This standing part joins the gearbox of a belt drum motor to the motor's casing and carries the rotor's front bearing; stations run from its gearbox-side face, and a turning carrier ends at -2 mm. The fixed ring gear, 100 mm outside with a 78 mm register bore, ends at 3 mm and has six 5.5 mm holes on a 44 mm radius, whose M5 screws reach 10 mm further; a 6203 bearing (17 x 40 x 12 mm) lies from 5 to 17 mm, pushed toward the gearbox with 70 N; the aluminium casing, 89 mm in the bore, starts at 21 mm with four M5 countersunk holes at 31 mm, 45 degrees from the first ring hole and every 90 on, and the winding begins at 45 mm. We need 1,500 a year, light, running in warm oil, to carry 127 Nm of bending and 63 Nm of torque while the rotor keeps an air gap of 0.3 mm.

The flange is a link in the drive's backbone, and it also centres the rotor. The bearing seat and the casing spigot open to the same side, so both can be turned in one clamping; any error between them would come out of the 0.3 mm air gap.

A 5 mm web stops the bearing's outer ring. Its 34 mm hole stays clear of the turning inner ring.

The spigot is 89.09 mm across and 20 mm long, so the casing shrinks on by 0.09 mm. Its wall is 11.5 mm thick, which gives the radial M5 screws two diameters of thread. Bending stresses it to only about 3 MPa there. At the gearbox face the worst of six screws is pulled with 2 x 127 / (6 x 0.044) = 960 N, and its thread is cut 13 mm deep.

I turn it from 6061-T6 bar. Steel would add 176 cm³ x 5.15 g = 0.9 kg, and would grow less than the aluminium casing, which would loosen when hot.

The part in build123d (millimetres):

```python
"""Front flange."""

import math
from build123d import *

ROTOR_BEARING = (17, 40, 12)
SLIP = 0.08
SHRINK = 0.09
DRIVE_D, REGISTER_D, REGISTER_L = 100, 78, 3
BOLT_R = 44
BOLTS = 6
SPIGOT_L = 20
FRONT_SPIGOT_D = 89
FRONT_COLLAR = 21
FRONT_WEB = 5
CASING_SCREWS = 4


class R(float):
    """A corner that is rounded; a plain number is a chamfer."""


def section(points):
    """Half section of a round piece, from corners (diameter, z) or (diameter, z, chamfer)."""
    with BuildSketch() as half:
        Polygon(*[(p[0] / 2, p[1]) for p in points], align=None)
        for d, z, size in [p for p in points if len(p) == 3]:
            (fillet if isinstance(size, R) else chamfer)(half.vertices().sort_by_distance((d / 2, z))[0], size)
    return Plane.XZ * half.face()


def polar(r, angle):
    return r * math.cos(math.radians(angle)), r * math.sin(math.radians(angle))


def spaced(count, first=0):
    return [first + 360 * i / count for i in range(count)]


def facing(angle, r, z):
    """The plane on a piece's side, at radius r, that looks outward."""
    return Plane((*polar(r, angle), z), x_dir=(0, 0, 1), z_dir=(*polar(1, angle), 0))


def blind(d, depth, drill, drilled):
    """A tapped hole under z = 0: the thread, the drilled hole below it, and the drill's point."""
    return revolve(section([(0, 0), (d, 0), (d, -depth), (drill, -depth), (drill, -drilled), (0, -drilled - 0.18 * drill)]), Axis.Z, mode=Mode.PRIVATE)


M5_BOLT = (5, 13, 4.2, 15.5)
M5_RADIAL = (5, 14.5, 4.2, 17)
BOLT_PLACES = [polar(BOLT_R, a) for a in spaced(BOLTS)]
CASING_ANGLES = spaced(CASING_SCREWS, 45)
FRONT_L, FRONT_SEAT = FRONT_COLLAR + SPIGOT_L, FRONT_WEB + ROTOR_BEARING[2]
FRONT_FLANGE = [(34, 0), (REGISTER_D - SLIP, 0, 0.5), (REGISTER_D - SLIP, REGISTER_L), (DRIVE_D, REGISTER_L, 0.5), (DRIVE_D, FRONT_COLLAR, 0.3),
                (FRONT_SPIGOT_D + SHRINK, FRONT_COLLAR), (FRONT_SPIGOT_D + SHRINK, FRONT_L, 0.5), (66, FRONT_L), (66, FRONT_SEAT, R(2)),
                (ROTOR_BEARING[1], FRONT_SEAT, 0.5), (ROTOR_BEARING[1], FRONT_WEB), (34, FRONT_WEB)]
FRONT_SCREW_Z = FRONT_COLLAR + SPIGOT_L / 2

with BuildPart() as flange:
    revolve(section(FRONT_FLANGE), Axis.Z)
    with Locations(*[Location((*p, REGISTER_L), (180, 0, 0)) for p in BOLT_PLACES]):
        add(blind(*M5_BOLT), mode=Mode.SUBTRACT)
    with Locations(*[facing(a, (FRONT_SPIGOT_D + SHRINK) / 2, FRONT_SCREW_Z) for a in CASING_ANGLES]):
        add(blind(*M5_RADIAL), mode=Mode.SUBTRACT)

result = flange.part
```
